- Carries the two front wheels of a ball machine of up to 150 kg that is rolled across sports halls and over door sills.
- Datum: the machine's centre plane.
- Two upright steel plates hold it. Each is 6 mm thick, with its outer face 169 mm from the datum and a 20.3 mm hole.
- Outside each plate turns a bought wheel, 160 mm across, with its own plain bearing: bore 20 mm, hub 50 mm long.
- The wheels turn separately and must come off from outside with a hand tool. They may not rub on the plates.
- Load: 1,000 N on each wheel, shocks included.
- Indoors, dry. 600 a year.

The wheels bring their own bearings, so the axle can stand still. One bar through both plates keeps the two wheels in line, which two stub axles would leave to the welding jig.

It is 20 mm bright bar in S235, sawn to 440 mm and welded into the plates, on their inner faces only: a bead outside would take the hub's room. Each end stands 51 mm outside its plate. That is the 50 mm hub and 1 mm over. With the bar alone, that 1 mm lets the hub slide in and rub on the plate. So a bought steel shim ring, 20 x 28 x 0.5 mm, goes on each end before the wheel; it keeps the hub 0.5 mm off the plate and leaves 0.5 mm of end play. The model below is the bar only.

The wheel's middle then lies 25.75 mm from the plate's outer face. The weld that holds the bar is 6 mm further in, so 1,000 N gives 31.75 N m. With a section modulus of 785 mm³ that is 40 MPa, low enough for plain mild steel.

Both ends are tapped M8, 22 mm deep. A screw and a large washer hold each wheel, and one key takes it off. The holes end 29 mm short of the plate's outer face, so the most loaded section stays solid. The bar needs no turning.

The part in build123d (millimetres):

```python
"""Axle. It stands on end here: z runs across the machine, and z = 0 is the machine's centre plane."""

from build123d import *

DOWN = (Align.CENTER, Align.CENTER, Align.MAX)
SIDES = (1, -1)
DECK_X = 169
ROAD_HUB = 50
AXLE_D = 20
AXLE_END = DECK_X + ROAD_HUB + 1  # a 0.5 shim ring inside the hub, and 0.5 of end play


def seat(point, way):
    """A place whose z axis points along way."""
    return Location(Plane(origin=point, z_dir=way))


def bore(d, depth, places):
    """Round holes in the open part, each down from its place."""
    with Locations(*places):
        Cylinder(d / 2, depth, align=DOWN, mode=Mode.SUBTRACT)


with BuildPart() as axle:
    Cylinder(AXLE_D / 2, 2 * AXLE_END)
    bore(8, 22, [seat((0, 0, s * AXLE_END), (0, 0, s)) for s in SIDES])

result = axle.part
```
